- Housing of a loose switch box that stands beside a soldering robot; 300 a year.
- Datum: the front right corner on the bench; x to the left, y to the rear, z up.
- A floor sheet with upturned ends closes it from below: 137.6 x 86 mm, underside at z 3. Each end has M4 nuts at y 22 and 68, z 15.
- Two push buttons in 20 x 20 mm openings at (25, 26) and (60, 26).
- A lamp in a 12 mm hole at (18, 62).
- An emergency stop in a 22.3 mm hole at (105, 45); its body reaches 40 mm below the panel and needs room for wires.
- A cable gland, 12.2 mm hole, in the left end at y 45, z 34.
- The stop is struck by hand, with about 100 N.

A blow on the stop button has to go down into the bench, so the top is folded down on all four sides. The walls stiffen it and carry the load to the floor sheet through four M4 screws.

The stop's body sets the height. With the top at 55 mm it ends at z 15, about 11 mm above the floor sheet, and the wires pass there.

Length and width are 140 x 90 mm. The inside takes the floor's upturned ends snugly, and the walls end level with its underside, so the floor is hidden.

The sheet is 1.2 mm DC01. All openings are lasered flat, then the four sides are folded with 0.2 mm gaps at the corners. Tumbling takes the burrs off before the powder coat, as hands rest on this box all day.

The part in FreeCAD (millimetres):

```python
"""Box cover, from its front right corner on the bench. Here x runs to the right, so the brief's x values are negative."""

import math
import FreeCAD as App
import Part
from FreeCAD import Vector

CLEAR = {2.5: 2.9, 3: 3.4, 4: 4.5, 5: 5.5, 6: 6.6, 8: 9}
SHEET = 1.2
BOX_L = 140
BOX_D = 90
BOX_H = 55
BOX_BUTTONS, BOX_LAMP, BOX_STOP, BOX_SCREW_Y = [(-25, 26), (-60, 26)], (-18, 62), (-105, 45), (22, 68)
DOWN = Vector(0, 0, -1)
RIGHT = Vector(1, 0, 0)
REAR = Vector(0, 1, 0)


def folded(corner, across, width, depth, t=SHEET):
    """Section of bent sheet: t thick, with a floor across from the corner and a side down at each end."""
    def at(u, v):
        return corner + across * u + DOWN * v

    def line(p, q):
        return Part.LineSegment(at(*p), at(*q)).toShape()

    def arc(p, q, r):
        return Part.Arc(at(*p), at(*q), at(*r)).toShape()

    bend, w = 2 * t, width
    outer = bend - bend * math.sqrt(0.5)
    inner = bend - t * math.sqrt(0.5)
    return Part.Face(Part.Wire([
        line((0, depth), (0, bend)),
        arc((0, bend), (outer, outer), (bend, 0)),
        line((bend, 0), (w - bend, 0)),
        arc((w - bend, 0), (w - outer, outer), (w, bend)),
        line((w, bend), (w, depth)),
        line((w, depth), (w - t, depth)),
        line((w - t, depth), (w - t, bend)),
        arc((w - t, bend), (w - inner, inner), (w - bend, t)),
        line((w - bend, t), (bend, t)),
        arc((bend, t), (inner, inner), (t, bend)),
        line((t, bend), (t, depth)),
        line((t, depth), (0, depth)),
    ]))


def pierced(axis, points, d, start, end):
    """Laser-cut holes."""
    if axis == "x":
        return [Part.makeCylinder(d / 2, end - start, Vector(start, y, z), RIGHT) for y, z in points]
    return [Part.makeCylinder(d / 2, end - start, Vector(x, y, start)) for x, y in points]


def tray(x0, x1, y0, y1, top, depth):
    """A sheet folded down on four sides from its floor at the top, with closed corners."""
    bend, gap = 2 * SHEET, 0.2
    length, width = x1 - x0, y1 - y0
    bottom, high = top - depth, depth - bend - 1
    sheet = folded(Vector(x0 + bend, y0, top), REAR, width, depth).extrude(RIGHT * (length - 2 * bend))
    parts = [folded(Vector(x0, y0 + bend, top), RIGHT, length, depth).extrude(REAR * (width - 2 * bend))]
    for x in (x0, x1 - SHEET):
        parts.append(Part.makeBox(SHEET, width, high, Vector(x, y0, bottom)))
    for y in (y0, y1 - SHEET):
        parts.append(Part.makeBox(length - 2 * (SHEET + gap), SHEET, high, Vector(x0 + SHEET + gap, y, bottom)))
    return sheet.multiFuse(parts).removeSplitter()


cover = tray(-BOX_L, 0, 0, BOX_D, BOX_H, BOX_H - 3)

holes = [Part.makeBox(20, 20, SHEET, Vector(x - 10, y - 10, BOX_H - SHEET)) for x, y in BOX_BUTTONS]
holes += pierced("z", [BOX_LAMP], 12, BOX_H - SHEET, BOX_H)
holes += pierced("z", [BOX_STOP], 22.3, BOX_H - SHEET, BOX_H)  # IEC 60947-5-1, 22 mm
holes += pierced("x", [(y, 15) for y in BOX_SCREW_Y], CLEAR[4], -BOX_L, 0)
holes += pierced("x", [(BOX_D / 2, 34)], 12.2, -BOX_L, -BOX_L + SHEET)
for hole in holes:
    cover = cover.cut(hole)

result = cover.removeSplitter()
Part.show(result)
```
